The wide-angle camera of a planetary orbiter has to see through any of twelve colour filters, and this part carries them past its lens. The filters are glass discs, 16 mm across and 3 mm thick. A small stepper turns the part on a 5 mm shaft with a flat 2 mm from its centre; the lens axis is parallel to the shaft, 40 mm away. The motor gives 0.02 N m. A second camera's barrel, 50 mm across, stands 88 mm from the shaft, so anything beyond a 63 mm radius would hit it. It works in vacuum and rides through launch. One is needed.

Twelve discs on a 40 mm radius, set by the lens axis, stand 20.7 mm apart. With 16.2 mm holes that leaves 4.5 mm of metal between neighbours, so they fit on one circle and one wheel is enough.

The wheel is 3 mm aluminium 6061-T6, as thick as the glass, so each filter is bonded over its full edge and lies flush on both faces. An outer radius of 52 mm leaves a 3.9 mm rim outside the holes and 11 mm to the other camera's barrel.

The shaft hole is D-shaped with 0.05 mm of play: the flat turns the wheel and fixes its angle, and adhesive holds it on. Being flat, the whole part comes off the laser in one cut. The laser holds only about 0.1 mm either way, too coarse for the shaft's play, so the D-shaped hole is cut 0.2 mm smaller across than drawn and filed to size on the motor's shaft; then the part is anodised. It weighs about 49 g before the glass goes in, a light load for the little motor.

The model, in build123d:

```python
"""Filter wheel."""

from build123d import *

THIN_T = 3
FILTER_CIRCLE = 40
FILTER_D = 16
FILTERS = 12
FILTER_WHEEL_R = 52
FILTER_SHAFT_D = 5
FILTER_FLAT = 2


def d_shaft(play=0):
    with BuildSketch() as outline:
        Circle(FILTER_SHAFT_D / 2 + play)
        split(bisect_by=Plane.YZ.offset(FILTER_FLAT + play), keep=Keep.BOTTOM)
    return outline.sketch


with BuildPart() as part:
    with BuildSketch():
        Circle(FILTER_WHEEL_R)
        with PolarLocations(FILTER_CIRCLE, FILTERS):
            Circle(FILTER_D / 2 + 0.1, mode=Mode.SUBTRACT)
        add(d_shaft(0.05), mode=Mode.SUBTRACT)
    extrude(amount=THIN_T)

result = part.part
```
